A steered axle beam needs a striker that ends its swing at both locks. The striker stands on the beam's flat steel top plate, 72 mm from the steering axis, with its two faces square to the direction of swing.

Heights count from that top plate. At right lock one face meets a rubber buffer 30 mm across, with its axis at 21.5 mm. At left lock the other face meets an upright pin in a rubber sleeve, 22 mm across, which covers 17 to 35 mm. The chassis floor passes over everything at 43 mm. The stops will be placed to suit your faces.

The load comes from a person who pulls the tiller hard over: 200 N at 0.76 m from the axis, so 2.1 kN at the striker, either way. 200 a year.

A plain upright plate does this: it has two flat faces and can be welded straight onto the beam. I cut it by laser from 10 mm S355.

It is 38 mm wide, so the 30 mm buffer lands fully on it with 4 mm to spare on each side. It is 38 mm high, which covers the sleeve up to 35 mm and passes 5 mm under the chassis floor.

The sleeve pushes highest, at 26 mm on average. That gives 2,100 N × 26 mm = 55 N·m at the foot. The foot's section modulus is 38 × 10²/6 = 633 mm³, so the stress is 86 MPa. That leaves room for a tiller thrown against the stop and for the weld. The upper corners are rounded to 6 mm.

The part in build123d (millimetres):

```python
"""Beam lug."""

import math
from build123d import *

X = Vector(1, 0, 0)
Y = Vector(0, 1, 0)
LUG = (38, 10, 38)


def outline(*corners):
    """A closed sketch through corners (u, v), or (u, v, radius) where one is rounded."""
    points, edges, ends = [Vector(tuple(c)[:2]) for c in corners], [], []
    for k, corner in enumerate(corners):
        p, radius = points[k], tuple(corner)[2] if len(tuple(corner)) > 2 else 0
        back, on = (points[k - 1] - p).normalized(), (points[(k + 1) % len(points)] - p).normalized()
        half = math.radians(back.get_angle(on)) / 2
        reach = radius / math.tan(half)
        ends.append((p + back * reach, p + (back + on).normalized() * (radius / math.sin(half) - radius) if radius else p, p + on * reach))
    for (a, b, c), following in zip(ends, ends[1:] + ends[:1]):
        if (a - c).length > 1e-6:
            edges.append(Edge.make_three_point_arc(a, b, c))
        if (c - following[0]).length > 1e-6:
            edges.append(Edge.make_line(c, following[0]))
    face = Face(Wire(edges))
    return face if face.normal_at().Z > 0 else -face


def about(middle, size):
    return middle - size / 2, middle + size / 2


def slab(sketch, axis, a, b, mode=Mode.ADD):
    """Extrudes a sketch from a to b along X (drawn in y, z), Y (x, z) or Z (x, y)."""
    plane = Plane.YZ.offset(a) if axis == X else Plane.XZ.offset(-a) if axis == Y else Plane.XY.offset(a)
    extrude(plane * sketch, amount=abs(b - a), dir=axis * math.copysign(1, b - a), mode=mode)


with BuildPart() as lug:
    slab(outline((-LUG[0] / 2, 0), (LUG[0] / 2, 0), (LUG[0] / 2, LUG[2], 6), (-LUG[0] / 2, LUG[2], 6)), Y, *about(0, LUG[1]))

result = lug.part
```
